On our delivery robot a cable bundle has to cross over each drive wheel, and nothing may let it sag onto the tyre. Design what keeps them apart.

Take the axle at rest as datum; it lies level with the top of the 5 mm steel base plate. The tyre is Ø120 and 40 mm wide. On its suspension the axle rises 9.5 mm and moves 1.3 mm back. The plate has a cutout for the wheel, 132 mm long and 50 wide, centred on it, and can be tapped fore and aft of that, on the wheel's middle line. A second cutout, for the brake's hand lever, runs from 28 to 120 mm behind the axle; it begins 8 mm inside that line and goes on inward. The motor shaft leaves on the inner side and must swing freely. The next deck is 121 mm above the plate.

The bundle is 8 mm thick, runs fore and aft, and comes with a nylon clip for one M4 screw, which should sit 48 mm behind the axle. There is no load beyond the cables. We need 400 a year.

The cables weigh little, so this only has to span the tyre and stay put. A top-hat strip does it: 1.5 mm aluminium 5052, laser cut and given four bends, with both sides left open for the shaft. At 400 a year that needs no tool of its own.

Inside it is 136 mm long and 76 mm high. With the wheel right up, the tyre's top is 60 + 9.5 = 69.5 mm above the plate, which leaves 6.5 mm. The strip is 46 mm wide, 3 mm more than the tyre on each side.

The feet reach out to 87 mm from the axle, past the end of the cutout at 66, and each takes an M4 screw at 80 mm. The lever's cutout leaves the rear foot 23 + 8 = 31 mm of its width to stand on, with the screw 8 mm from the edge, which is enough for cables. The clip's screw goes into a clinch nut pressed in from below, since nobody can hold a loose nut in there. At 48 mm behind the axle the tyre has curved away, and even at full travel there are 29 mm under the sheet for nut and screw end.

The part in CadQuery (millimetres):

```python
"""Wheel guard."""

import cadquery as cq

CLEAR = {3: 3.4, 4: 4.5, 5: 5.5, 6: 6.6, 8: 9}      # ISO 273, medium
CLINCH = {4: (5.4, 7.9, 2), 6: (8.7, 11, 4)}        # self-clinching nuts: hole, body, height
WHEEL_D = 120
GUARD_SPAN, GUARD_H, GUARD_W, GUARD_SHEET, GUARD_SCREW_X = WHEEL_D + 16, 76, 46, 1.5, 80            # wheel guards
CLIP_AT = (48, 79)


def hat(foot, span, height, t):
    """Line of a top hat, `t` outside its inner face: feet out to `foot`, `span` wide and `height` high inside."""
    half = [(span / 2 + t, height + t), (span / 2 + t, t), (foot, t)]
    return [(-x, z) for x, z in half[::-1]] + half


def make_wheel_guard():
    """Keeps the harness, which is clipped on top of it, off the tyre.."""
    foot, top = GUARD_SCREW_X + 7, GUARD_H + GUARD_SHEET
    inside = hat(foot, GUARD_SPAN, GUARD_H, 0)
    outside = hat(foot, GUARD_SPAN, GUARD_H, GUARD_SHEET)
    guard = cq.Workplane("XZ").polyline(inside + outside[::-1]).close().extrude(GUARD_W / 2, both=True)

    # inner radius of the bends is one thickness, outer radius two
    guard = (
        guard.edges("|Y")
        .filter(lambda e: abs(e.Center().x) < GUARD_SCREW_X and 0.1 < e.Center().z < top - 0.1)
        .fillet(GUARD_SHEET)
    )
    guard = (
        guard.edges("|Y")
        .filter(lambda e: abs(e.Center().x) < GUARD_SCREW_X and not 0.1 < e.Center().z < top - 0.1)
        .fillet(2 * GUARD_SHEET)
    )

    return (
        guard.copyWorkplane(cq.Workplane("XY", origin=(0, 0, top)))
        .pushPoints([(GUARD_SCREW_X, 0), (-GUARD_SCREW_X, 0)])
        .hole(CLEAR[4])
        .pushPoints([(CLIP_AT[0], 0)])
        .hole(CLINCH[4][0])
    )


result = make_wheel_guard()
```
